- Tread of a small truck's front castor wheel.
- Hub: cast iron, with a plain turned seat Ø164 and 50 mm wide.
- The axle sits 90 mm above the floor.
- The castor swivels freely, so the tread also scrubs sideways on the spot.
- Load: up to 6 kN on one wheel, at walking pace.
- Floors are indoor, level and light-coloured; they must not be marked.
- The tyre must not creep on its hub or come off it.
- 1,200 a year.

The hub seat and the axle height leave 8 mm of tread, for a 180 mm wheel. Such a thin layer squashes little under load, which keeps the truck steady and easy to roll.

I cast it in polyurethane rubber directly on the hub. The bond then covers the whole 164 × 50 mm seat, and there is no separate ring to stretch on or to work loose when the castor scrubs. The compound is amber and not black, to keep marks off the floor; that still needs a trial on the customer's coating.

Both outer corners have a 5 mm radius. A square edge would take the scrubbing first and tear. The tread between them stays flat and 40 mm wide, and the sides stay straight for the last 3 mm down to the hub, where the mould closes on a clean rim.

CAD program (FreeCAD, mm):

```python
"""Front tyre."""

import FreeCAD as App
import Part
from FreeCAD import Vector

FRONT_WHEEL = (180, 50, 8, 5)

wheel = FRONT_WHEEL

d, width, thick, _ = wheel

tyre = Part.makeCylinder(d / 2, width)
rims = [e for e in tyre.Edges if isinstance(e.Curve, Part.Circle)]
tyre = tyre.makeFillet(5, rims)

bore = Part.makeCylinder(d / 2 - thick, width + 2, Vector(0, 0, -1))

result = tyre.cut(bore)
Part.show(result)
```
